When a crane's carriage falls too fast, a governor holds a thin rope. That rope must turn the shaft that sets the safety gear. Design the piece between rope and shaft.

- Shaft: steel, 25 mm square, horizontal. It must turn with this piece without slack.
- Rope attachment: an M12 bolt, 365 mm from the shaft's axis and level with it at rest.
- Rope pull: up to 500 N, upward.
- Rotation: up to 37°.
- Room along the shaft: 12 mm between a safety block and the carriage post's wall. The wall begins at the shaft's axis and runs away from the rope.
- It may stand idle for years, indoors, and must then work the first time. One per crane, 20 a year.

The rope turns the shaft with 500 × 0.365 = 183 N m. A flat lever handles that inside the 12 mm slot: at 10 mm thick it leaves 2 mm in all for clearance to block and wall.

The bending is greatest at the shaft, so the lever is 55 mm high there and tapers to 37 mm at the rope. Beside the square hole the section modulus is about 4,500 mm³, which gives 183,000/4,500 = 41 MPa. S235 is ample, and it welds well.

The hole is 25.3 mm square. It slides over the shaft and carries the torque by its shape; a weld then takes out the last play. A round hole would leave the weld to do everything, in a part that must work after years at rest. At the other end is a 13.5 mm hole for the M12 bolt. The outline is laser-cut with 10 mm corners, and zinc keeps it from rusting.

CAD program (CadQuery, mm):

```python
"""Safety lever."""

import cadquery as cq

CLEAR = {3: 3.2, 4: 4.5, 6: 6.6, 8: 9, 10: 11, 12: 13.5, 14: 16, 16: 17.5, 20: 22, 24: 26}  # clearance holes by bolt size; the one for M12 is ISO 273 medium
SAFETY_X = 620
SAFETY_SHAFT = 25
LEVER_T = 10
GOVERNOR_X = 155
GOVERNOR_R = 100
LINK_X = GOVERNOR_X + GOVERNOR_R

eye = LINK_X - SAFETY_X

result = (
    cq.Workplane("XY")
    .polyline([(eye - 20, -18), (28, -28), (28, 28), (eye - 20, 18)])
    .close()
    .extrude(LEVER_T)
    .edges("|Z")
    .fillet(10)
    .faces(">Z")
    .workplane(origin=(0, 0, 0))
    .rect(SAFETY_SHAFT + 0.3, SAFETY_SHAFT + 0.3)
    .cutThruAll()
    .pushPoints([(eye, 0)])
    .hole(CLEAR[12])
)
```
